A servo's third reduction needs its driven wheel. The driver is a steel pinion with 9 teeth, module 0.4, profile shift +0.35, 9.2 mm away; the ratio is 37:9. The wheel sits on a steel pinion whose end is 6.66 mm across the stumps of its cut-down teeth and 1.5 mm long, and it must pass its torque to that pinion without slipping.

Along the axis there is 1.9 mm between the output wheel and the cover. A 7 mm shaft stands 11.6 mm from the axis.

Tooth force at a stall is about 25 N. The centres are set by plastic mouldings, so they wander a little, and the mesh must never bind. It runs in grease. Quantity: 100,000 a year.

The ratio and the 9.2 mm centres give 37 teeth of module 0.4. A profile shift of −0.35 cancels the pinion's +0.35, so the pair runs at its standard distance. The tips reach 15.3 mm across and clear the neighbouring shaft by 0.4 mm.

Brass is soft enough for the steel stumps to bite into. The bore is 6.6 mm, 0.06 mm under them, with a small chamfer to lead them in. A thickness of 1.5 mm uses the whole stump and leaves 0.4 mm of the axial room free.

Pressing the pinion in swells the wheel slightly, and the moulded centres vary. The teeth are therefore hobbed 0.03 mm thin, 0.02 mm more than a rigid housing would need. The blank is a plain disc, turned from bar and reamed before hobbing, so the teeth run true to the bore.

The model, in build123d:

```python
"""Gear 3 wheel."""

import math
from collections import namedtuple
from build123d import *

LEAD = 0.2
Gear = namedtuple("Gear", "module teeth shift backlash")
PRESSURE_ANGLE = 20
SLOW_BACKLASH = 0.01
THINNING = 0.02  # more off the first three wheels, which run on moulded centres and grow as their pinions are pressed in
WHEEL_3 = Gear(0.4, 37, -0.35, SLOW_BACKLASH + THINNING)
BREAK = 0.1
WHEEL_3_H = 1.5
WHEEL_3_BORE = 6.6
UP = (Align.CENTER, Align.CENTER, Align.MIN)


def half_section(points):
    """The section of a round piece, as (radius, z) points, ready to revolve about z."""
    with BuildSketch(Plane.XZ) as section:
        with BuildLine():
            Polyline(*points, close=True)
        make_face()
    return section.sketch


def socket(diameter, mouth, floor, lead=LEAD):
    """A round hole from mouth to floor along z, with a lead-in chamfer, to be cut away."""
    r, way = diameter / 2, math.copysign(1, floor - mouth)
    with BuildPart() as hole:
        revolve(half_section([(0, mouth), (r + lead, mouth), (r, mouth + way * lead), (r, floor), (0, floor)]), Axis.Z)
    return hole.part


def tip_r(gear):
    return gear.module * (gear.teeth / 2 + gear.shift + 1)


def root_r(gear):
    return gear.module * (gear.teeth / 2 + gear.shift - 1.25)


def tooth_gaps(gear):
    """The involute gaps of a spur gear that has a tooth on +x."""
    angle, pitch_r = math.radians(PRESSURE_ANGLE), gear.module * gear.teeth / 2
    base_r, outer = pitch_r * math.cos(angle), tip_r(gear) + 0.05 * gear.module
    gap = gear.module * (math.pi / 2 - 2 * gear.shift * math.tan(angle)) + gear.backlash

    def flank(r, side):
        roll = math.acos(min(base_r / r, 1))
        half = gap / (2 * pitch_r) + (math.tan(roll) - roll) - (math.tan(angle) - angle)
        return r * math.cos(half), side * r * math.sin(half)

    foot = max(base_r, root_r(gear))
    with BuildSketch() as one:
        with BuildLine():
            for side in (-1, 1):
                ThreePointArc(flank(foot, side), flank(0.6 * foot + 0.4 * outer, side), flank(outer, side))
                if foot > root_r(gear):
                    Line(flank(root_r(gear), side), flank(foot, side))
            Line(flank(root_r(gear), -1), flank(root_r(gear), 1))
            Polyline(flank(outer, -1), (outer + gear.module, 0), flank(outer, 1))
        make_face()
    with BuildSketch() as gaps:
        with PolarLocations(0, gear.teeth, start_angle=180 / gear.teeth):
            add(one.sketch)
    return gaps.sketch


gear = WHEEL_3
thick = WHEEL_3_H
bore = WHEEL_3_BORE

with BuildPart() as wheel:
    Cylinder(tip_r(gear), thick, align=UP)
    add(socket(bore, thick, 0, BREAK), mode=Mode.SUBTRACT)
    extrude(tooth_gaps(gear), thick, mode=Mode.SUBTRACT)

result = wheel.part
```
